- The fixed axle of a wrist hinge; the instrument's housing turns on it.
- Datum: the floor of the hub's bore, z = 0. The bore is 24 mm. A central M4 countersunk screw comes up through the floor, and a 2 mm dowel stands 8.5 mm off centre.
- A lock's pusher crosses the bore from z 3.8 upwards.
- A turning wheel with a 12 mm bore surrounds the axle from z 4 to 16.2.
- Two bearings, 10 x 19 x 5, lie at z 16.5 to 21.5 and 41 to 46. A wave washer pushes their outer rings apart, so the axle must hold both inner rings from outside.
- A sensor board lies at z 52. A 6 x 2.5 mm magnet must face it from 2.7 mm away.
- Worst load: a 100 N knock along the hinge, 112 mm from it, so 11.2 N m of bending. The closed lock can also press the wheel sideways with 420 N at z 9.
- 20 a year.

The bearings set the diameter, and the knock tests it. In the middle of the first bearing the 10 mm shaft sees (11,200 + 420 × 10) / 98 = 157 MPa when knock and lock add up, about two thirds of what 303 stainless yields at. 303 also turns cleanly, and the whole axle comes off the lathe from one bar.

The foot fills the hub's bore at 23.97 mm and is 3.4 mm thick, 0.4 mm short of the lock's pusher. Its width lets a single M4 screw hold the axle upright, and the dowel, in a hole through it, stops it turning.

Above the foot the shaft is 11.6 mm, which clears the wheel by 0.2 mm all round and leaves a shoulder for the first bearing at z 16.5. A circlip groove, 9.6 mm across and 1.1 wide, holds the second bearing at z 46. The shaft ends at z 49.3 with a pocket 2.5 mm deep, where the magnet is bonded flush.

The model, in CadQuery:

```python
"""Wrist axle. Here z = 0 is the lock's centre line, 9 mm above the floor of the hub's bore."""

import cadquery as cq

SLIP = 0.03  # off a spigot or sliding shaft
GLUE = 0.05  # on a seat that is bonded
PIN_TIGHT = 0.02  # off the reamer for a dowel that is pressed in
EDGE = 0.4  # lead-in and broken edges
PITCHES = {1.6: 0.35, 2: 0.4, 2.5: 0.45, 3: 0.5, 4: 0.7, 5: 0.8, 6: 1, 16: 1.5}
WRIST_BEARING = (10, 19, 5)
DOWEL_D = 2
SMALL_MAGNET_D = 6
MAGNET_H = 2.5

SENSOR_RISE = 2.7  # from the magnet's face to the board: the sensor and its air gap

WRIST_HUB_BORE = 24
AXLE_FOOT = -9
AXLE_D = 11.6
WRIST_END = 43
WRIST_BEARINGS_Z = (7.5, 32)
CLIP_GROOVE = (9.6, 1.1)
RING_ROOM = 5.6
AXLE_PIN_R = 8.5
WRIST_MAGNET = WRIST_END - SENSOR_RISE
WRIST_CLIP_Z = WRIST_BEARINGS_Z[1] + WRIST_BEARING[2]
WRIST_AXLE = [
    (0, AXLE_FOOT),
    (WRIST_HUB_BORE - SLIP, AXLE_FOOT),
    (WRIST_HUB_BORE - SLIP, -RING_ROOM),
    (AXLE_D, -RING_ROOM),
    (AXLE_D, WRIST_BEARINGS_Z[0]),
    (WRIST_BEARING[0], WRIST_BEARINGS_Z[0]),
    (WRIST_BEARING[0], WRIST_CLIP_Z),
    (CLIP_GROOVE[0], WRIST_CLIP_Z),
    (CLIP_GROOVE[0], WRIST_CLIP_Z + CLIP_GROOVE[1]),
    (WRIST_BEARING[0], WRIST_CLIP_Z + CLIP_GROOVE[1]),
    (WRIST_BEARING[0], WRIST_MAGNET),
    (SMALL_MAGNET_D + GLUE, WRIST_MAGNET),
    (SMALL_MAGNET_D + GLUE, WRIST_MAGNET - MAGNET_H),
    (0, WRIST_MAGNET - MAGNET_H),
]  # diameter, z
AXLE_THREAD = (4, 10.5)  # diameter, depth

axle = (
    cq.Workplane("XZ")
    .polyline([(d / 2, z) for d, z in WRIST_AXLE])
    .close()
    .revolve(360, (0, 0), (0, 1))
)

# broken edges: under the foot, on top of the foot, and at the magnet's end
outermost = cq.selectors.RadiusNthSelector(-1)
axle = axle.faces("<Z").edges("%CIRCLE").chamfer(EDGE)
axle = axle.edges("%CIRCLE").edges(outermost).edges(">Z").chamfer(0.2)
axle = axle.faces(">Z").edges("%CIRCLE").edges(outermost).chamfer(EDGE)

# the tapped hole, its tap drill and the dowel's hole, all from underneath
thread_d, thread_depth = AXLE_THREAD
pitch = PITCHES[thread_d]
axle = (
    axle.copyWorkplane(cq.Workplane("XY", origin=(0, 0, AXLE_FOOT)))
    .moveTo(0, 0)
    .circle(thread_d / 2)
    .cutBlind(thread_depth)
    .moveTo(0, 0)
    .circle((thread_d - pitch) / 2)
    .cutBlind(thread_depth + 2.5 * pitch)
    .moveTo(-AXLE_PIN_R, 0)
    .circle((DOWEL_D - PIN_TIGHT) / 2)
    .cutBlind(-RING_ROOM - AXLE_FOOT)
)

result = axle
```
